A vertical steel pad takes the push of a refuse cart as the gripper pulls it in. The pad is welded to the front face of a 100 mm square beam with 12 mm corner radii, and most of it hangs below the beam. Its top end needs bracing back to the beam.

Datum is the corner where the pad's closed top meets the beam's face. The top runs 38 mm outward from there and is level. The beam's face rises 52 mm, of which the last 12 mm is the corner radius. Nothing may stand higher than the beam or further out than the pad's front, 40 mm from the face.

The cart pushes with up to 10 kN, about 194 mm below the pad's top. The pad levers about the lower end of the beam's flat face, where the lower corner radius starts, 36 mm below the pad's top. One per gripper, 600 a year, outdoors.

The push tries to prise the pad's top off the beam. About the lower end of the flat face the moment is 10 kN × 0.158 m = 1.58 kN m. If the pad's own welds carried none of it, a brace about 56 mm above that line would see 28 kN.

A flat triangular gusset does this with two straight welds. I laser-cut it from 8 mm S355. Along the beam it is 40 mm high and stops where the corner radius starts, so the whole edge lies on flat steel. That edge has 320 mm² of section, or 88 MPa in the worst case. Along the pad's top it runs 36 mm out, inside the front face.

The sloping edge ends in 6 mm flats at both tips. Sharp points would burn away in welding.

The part in CadQuery (millimetres):

```python
"""Pad gusset."""

import cadquery as cq

GRAB_BEAM_WALL = 8
EAR_WEB_T = 8
BUMPER_PAD_W = 40
PAD_DROP = 55
PAD_CAP_T = 3


def corner_radius(wall):
    return min(1.5 * wall, 16)


out, high = BUMPER_PAD_W - 4, PAD_DROP - PAD_CAP_T - corner_radius(GRAB_BEAM_WALL)

result = (
    cq.Workplane("XY")
    .polyline([(0, 0), (out, 0), (out, 6), (6, high), (0, high)])
    .close()
    .extrude(EAR_WEB_T)
)
```
